This part carries a 6.4 kg external-rotor fan on a flat wall; heights are from that wall, along the axis. Four M6 screws enter from the wall on a 90 mm circle. It holds a 32 x 9 mm bearing, stopped at height 19, and a 35 x 10 mm bearing from 97 to 107 with a 1 mm wave washer under it. Outside, it takes a stator core of 42 mm bore from 56 to 96, whose coils leave 58 mm free inside. The rotor's rim, 132 mm inside and 137 mm outside, ends at 21.5. A wheel plate of 144 mm bore must pass over the part. It also takes an M16 cable gland 42 mm off the axis (it stands out 25 mm behind, through a hole in the wall), an M4 earth screw reachable past the 102 mm core, and a 36 mm rubber plug behind the rear bearing. Motor torque reaches 6 N m, the seats 95 °C, and condensate must drain. We need 20,000 a year.

Dish, bearing tube and bosses come as one A380 die casting, turned where things fit. A lip and a collar take the rotor's rim between them with 0.6 to 0.9 mm at each side, as a labyrinth. The collar is 143 mm across, so the wheel plate passes.

The core grips a 42.03 mm land from height 58 to 84. The land ends 12 mm short of the washer's shoulder, so the press fit does not squeeze the front bearing's seat. Aluminium seats grow away from steel rings when hot, so each has a groove 1.2 mm deep for a 1.5 mm O-ring that stops creep.

The M6 threads are 12 mm deep in 13 mm bosses. Ribs 4 mm thick at the floor tie these to the tube and end there, so water can run round to the 3 mm drain. The earth boss stands 58.5 mm off the axis, where a 14 mm driver clears the core.

The model, in CadQuery:

```python
"""Stator flange. A ribbed dish with the bearing tube, to be knurled for the core (the knurl is not modelled); lip and collar take the rotor's rim between them as a labyrinth."""

from math import cos, radians, sin
import cadquery as cq

RIM_R = 68.5
RIM_BORE_R = 66
CORE_Z = 56
BUSH_Z = 107
REAR_D = 32
REAR_W = 9
REAR_Z = 10
FRONT_D = 35
FRONT_W = 10
FRONT_Z = BUSH_Z - FRONT_W
SEAT_PLAY = 0.01
UNDERCUT_W, UNDERCUT = 2, 0.2  # at the core's shoulder
CORD_DEPTH = 1.2
CORD_W = 2
SPRING_L = 1
REAR_SHOULDER, FRONT_SHOULDER, TUBE_TOP = REAR_Z + REAR_W, FRONT_Z - SPRING_L, BUSH_Z
REAR_CORD, FRONT_CORD = REAR_Z + REAR_W / 2, FRONT_Z + FRONT_W / 2
STATOR_BORE = 42
CORE_GRIP = 0.03
GRIP_L = 28
BODY_R, FLOOR, WALL, TUBE_R, TUBE_BORE_R = 64, 4, 3, 22.5, 15
COLLAR_R, COLLAR_Z, COLLAR_T, COLLAR_TOP, LIP_TOP = 71.5, 17, 3, 26.5, 29
MAZE_GAP, DRAIN_D = 0.6, 3  # the rotor's rim runs in a groove between lip and collar
LIP_R, DRAIN_Z = RIM_BORE_R - MAZE_GAP, FLOOR + DRAIN_D / 2 + 0.1
MOUNTS, MOUNT_PCD, MOUNT_D, MOUNT_DEPTH = 4, 90, 6, 12  # M6 to ISO 261
BOSS_D, BOSS_TOP, RIB_T, RIB_TOP = 13, 20, 4, 16
GLAND_AT = (-42, 0)
GLAND_D = 16
GLAND_L = 8
EARTH_R, EARTH_ANGLE, EARTH_TOP = 58.5, 205, LIP_TOP  # level with the lip, and far enough out for a 14 mm driver to pass the core
EARTH_D = 4
EARTH_DEPTH = 9
EARTH_BOSS = 10
EARTH_CORED = 14
CAP_D = 36
CAP_SEAT = 6
CAP_GROOVE = 0.5
BEAD_Z = 3.6
CAP_LIP_R, CAP_LIP_Z, PRY_W, PRY_R, PRY_DEPTH = 20, 1.6, 6, 25, 2.8  # a blade gets under the cap's lip in the notch


def polar(r, angle):
    return r * cos(radians(angle)), r * sin(radians(angle))


EARTH_AT = polar(EARTH_R, EARTH_ANGLE)


def mount_places():
    return [polar(MOUNT_PCD / 2, 45 + 360 / MOUNTS * k) for k in range(MOUNTS)]


grip, lead, cap = (STATOR_BORE + CORE_GRIP) / 2, STATOR_BORE / 2 - 0.1, CAP_D / 2
rear, front, bed, wall = (REAR_D + SEAT_PLAY) / 2, (FRONT_D + SEAT_PLAY) / 2, COLLAR_Z + COLLAR_T, RIM_R + MAZE_GAP
bosses = [*[(p, BOSS_D, BOSS_TOP) for p in mount_places()], (GLAND_AT, GLAND_D + 8, GLAND_L)]

earth_boss = (
    cq.Workplane("XY", origin=(0, 0, EARTH_TOP))
    .pushPoints([polar(EARTH_R + EARTH_BOSS / 2, EARTH_ANGLE)])
    .slot2D(2 * EARTH_BOSS, EARTH_BOSS, EARTH_ANGLE)
    .extrude(FLOOR - 1 - EARTH_TOP, taper=-1.5)
    .intersect(cq.Workplane("XY").circle(BODY_R - 0.5).extrude(EARTH_TOP))
)

flange = (
    cq.Workplane("XZ")
    .polyline([
        (CAP_LIP_R + 0.2, 0), (BODY_R, 0), (BODY_R, COLLAR_Z), (COLLAR_R, COLLAR_Z), (COLLAR_R, COLLAR_TOP),
        (wall + 0.25, COLLAR_TOP), (wall, bed), (LIP_R, bed), (LIP_R - 0.3, LIP_TOP), (LIP_R - WALL, LIP_TOP),
        (BODY_R - WALL - 0.4, FLOOR), (TUBE_R + 0.8, FLOOR), (TUBE_R, CORE_Z), (grip - UNDERCUT, CORE_Z),
        (grip - UNDERCUT, CORE_Z + UNDERCUT_W), (grip, CORE_Z + UNDERCUT_W), (grip, CORE_Z + GRIP_L),
        (lead, CORE_Z + GRIP_L + 1), (lead, TUBE_TOP), (front + 0.5, TUBE_TOP), (front, TUBE_TOP - 0.8),
        (front, FRONT_SHOULDER), (TUBE_BORE_R, FRONT_SHOULDER), (TUBE_BORE_R - 0.7, CORE_Z),
        (TUBE_BORE_R, REAR_SHOULDER), (rear, REAR_SHOULDER), (rear, CAP_SEAT + 0.8), (rear + 0.5, CAP_SEAT),
        (cap + CAP_GROOVE, CAP_SEAT), (cap + CAP_GROOVE, BEAD_Z), (cap, BEAD_Z), (cap, CAP_LIP_Z),
        (CAP_LIP_R + 0.2, CAP_LIP_Z),
    ])
    .close()
    .revolve(360, (0, 0, 0), (0, 1, 0))
    .edges("%CIRCLE")
    .filter(lambda e: abs(e.Center().z - bed) < 0.01)
    .fillet(0.8)
    .union(earth_boss)
)

ribs = (
    cq.Workplane("XY", origin=(0, 0, FLOOR))
    .polarArray((TUBE_R + MOUNT_PCD / 2 - 1) / 2, 45, 360, MOUNTS)
    .rect(MOUNT_PCD / 2 - TUBE_R + 1, RIB_T)  # the ribs end at the bosses, so that water runs round to the drain
    .extrude(RIB_TOP - FLOOR, taper=2)
)
flange = flange.union(ribs)
for at, d, top in bosses:
    boss = cq.Solid.makeCone(d / 2 + top / 20, d / 2, top, cq.Vector(*at, 0))
    flange = flange.union(cq.Workplane(obj=boss))

flange = (
    flange.faces("|Z")
    .filter(lambda f: abs(f.Center().z - FLOOR) < 0.01)
    .edges()
    .fillet(1)
)

# The notch for prising the cap out, and the coring of the earth boss.
notch = (
    cq.Workplane("XY", origin=(0, 0, PRY_DEPTH))
    .pushPoints([(PRY_R - PRY_W, 0)])
    .slot2D(2 * PRY_W, PRY_W)
    .extrude(-PRY_DEPTH, taper=-5)
)
coring = (
    cq.Workplane("XY", origin=(0, 0, EARTH_CORED))
    .pushPoints([EARTH_AT])
    .circle(EARTH_D / 2)
    .extrude(-EARTH_CORED, taper=-3)
)
flange = flange.cut(notch).cut(coring)

for r, z in ((rear, REAR_CORD), (front, FRONT_CORD)):
    cord = cq.Workplane("XY", origin=(0, 0, z)).circle(r + CORD_DEPTH).extrude(CORD_W / 2, both=True)
    flange = flange.cut(cord)

base = cq.Workplane("XY")
flange = (
    flange
    .cut(base.pushPoints(mount_places()).circle(MOUNT_D / 2).extrude(MOUNT_DEPTH))
    .cut(base.pushPoints(mount_places()).circle((MOUNT_D - 1) / 2).extrude(MOUNT_DEPTH + 3))
    .cut(base.pushPoints([GLAND_AT]).circle(GLAND_D / 2).extrude(GLAND_L))
)

earth = cq.Workplane("XY", origin=(*EARTH_AT, EARTH_TOP))
flange = (
    flange
    .cut(earth.circle(EARTH_D / 2).extrude(-EARTH_DEPTH))
    .cut(earth.circle((EARTH_D - 0.7) / 2).extrude(-EARTH_DEPTH - 2.5))
)

# condensate drain, at the bottom
drain = cq.Workplane("XZ", origin=(0, -BODY_R, DRAIN_Z)).circle(DRAIN_D / 2).extrude(-2 * WALL)

result = flange.cut(drain)
```
